An energy chain follows a car wash bridge along the bay, and an arm that stands out level from the bridge's end wall tows it. From the wall's outer face, a bolted flange 6 mm thick comes first, bored to suit the arm; the chain's mounting plate, 134 mm wide and 6 mm thick, sits under the arm with its centre 580 mm out, and the cables and hoses are tied to the arm at 445 and 495 mm. The chain hangs about 100 N on the plate and is pulled to and fro at up to 478 mm/s in spray and detergent. We build 200 of these arms a year.

The load is small: 100 N at 580 mm is 58 N m. A round stainless tube of 42 × 3 sees 17 MPa from it and bends by about 0.5 mm at the chain. A round tube also resists the twist of a chain that pulls to one side of the arm, and it has no edges to chafe the lines tied to it.

The tube is sawn to 633 mm. It starts 2 mm short of the wall's face, inside the flange, so that it can be welded from both sides without a bead standing proud against the wall. It ends 635 mm out, under which nearly the whole width of the chain's plate can be welded. It needs no machining, and the open end takes a standard plug.

CAD program (build123d, mm):

```python
"""Tow tube. It runs along +z from its inner end, which is 2 mm out from the wall's outer face; WALL_X and TOW_END are measured from the middle of the bridge."""

from build123d import *

WALL_X = 1200
WALL_T = 5
WALL_OUT = WALL_X + WALL_T
TOW_D = 42
TOW_WALL = 3
TOW_END = 1840
CUT = Mode.SUBTRACT


def tube_section(d, wall):
    with BuildSketch() as section:
        Circle(d / 2)
        Circle(d / 2 - wall, mode=CUT)
    return section.sketch


TOW_SUNK = 2  # the tube ends inside its flange, and is welded from both sides
TOW_L = TOW_END - WALL_OUT - TOW_SUNK

with BuildPart() as tube:
    extrude(tube_section(TOW_D, TOW_WALL), TOW_L)

result = tube.part
```
